A fixed drum houses an optical scale, and a turning hub comes out of its open top. This part closes the gap around the hub against dust without touching anything that turns. Heights are from the drum's top face.
- Drum: outside Ø254, bore Ø229, ten M3 threads on Ø236.
- Hub: Ø148, turning ±150° at up to 100°/s.
- On the hub, a Ø222 disc turns below with its top at −1, and a Ø200 disc above with its underside at +3. The upper disc is fitted after this part.
- The outside is visible and gets handled.
- 40 a year, no special tooling.

Between the two discs there are 4 mm. A flat 2 mm sheet lying on the drum's face leaves 1 mm below and 1 mm above, so it needs no step or bend. I bore it Ø150, which leaves 1 mm around the hub as well.

Dust then has to go in 25 mm under the upper disc, turn round the ring's edge and come back out 36 mm over the lower one. That is a labyrinth without a rubbing seal, so it adds no friction and no wear dust near the scale.

The outside matches the drum at Ø254. Ten 3.4 mm clearance holes take the M3 screws, whose heads lie well outside the Ø200 disc. It is laser-cut from 5052 and anodised black. The laser leaves its edges square and sharp, which can cut a hand on a part that gets handled. All of them are therefore broken by 0.3 mm before anodising.

The part in build123d (millimetres):

```python
"""Top ring."""

import math
from functools import cache
from typing import NamedTuple
from build123d import *

BREAK = 0.3  # broken edge
THREAD_PITCH = {2.5: 0.45, 3: 0.5, 4: 0.7, 5: 0.8, 6: 1}  # ISO 261 coarse
CLEARANCE = {2.5: 2.9, 3: 3.4, 4: 4.5, 5: 5.5, 6: 6.6}  # ISO 273 medium
COUNTERBORE = {3: 6, 4: 8, 5: 9.5, 6: 11}
COUNTERSINK = 2.24  # head of ISO 10642, in diameters
DRUM_D = 254
TOP_RING_T = 2
TOP_RING_PCD = 236
LABYRINTH = 1
NECK_HUB = 148
DOWN = (Align.CENTER, Align.CENTER, Align.MAX)


class Holes(NamedTuple):
    """Like holes. Each place lies on a hole's mouth, with z pointing out of it."""
    kind: str
    size: float
    places: list
    depth: float
    sink: float = 0


def polar(r, angle):
    return r * math.cos(math.radians(angle)), r * math.sin(math.radians(angle))


def circle(pcd, count, start=0):
    return [polar(pcd / 2, start + 360 * k / count) for k in range(count)]


def on_top(z, points):
    return [Pos(x, y, z) for x, y in points]


def core_depth(holes):
    """The tapping drill goes three pitches past a blind thread."""
    return holes.depth + 3 * THREAD_PITCH[holes.size]


def drill(*patterns):
    """Cuts the holes into the part that is being built."""
    for h in patterns:
        with Locations(*h.places):
            d = CLEARANCE[h.size] if h.kind in ("clearance", "counterbored", "countersunk") else h.size
            Cylinder(d / 2, h.depth, align=DOWN, mode=Mode.SUBTRACT)
            if h.kind == "tapped":
                Cylinder((d - THREAD_PITCH[d]) / 2, core_depth(h), align=DOWN, mode=Mode.SUBTRACT)
            if h.kind == "counterbored":
                Cylinder(COUNTERBORE[h.size] / 2, h.sink, align=DOWN, mode=Mode.SUBTRACT)
            if h.kind == "countersunk":
                Cone(d / 2, COUNTERSINK * h.size / 2, (COUNTERSINK * h.size - d) / 2, align=DOWN, mode=Mode.SUBTRACT)
            if h.kind in ("reamed", "reamed through"):
                Cone(d / 2, d / 2 + BREAK, BREAK, align=DOWN, mode=Mode.SUBTRACT)


TOP_RING_CIRCLE = circle(TOP_RING_PCD, 10)
TOP_RING_HOLES = Holes("clearance", 3, on_top(TOP_RING_T, TOP_RING_CIRCLE), TOP_RING_T)


@cache
def make_top_ring():
    with BuildPart() as ring:
        with BuildSketch():
            Circle(DRUM_D / 2)
            Circle(NECK_HUB / 2 + LABYRINTH, mode=Mode.SUBTRACT)
        extrude(amount=TOP_RING_T)
        drill(TOP_RING_HOLES)
        chamfer(ring.edges().filter_by(GeomType.CIRCLE), BREAK)  # the laser leaves them sharp
    return ring.part


result = make_top_ring()
```
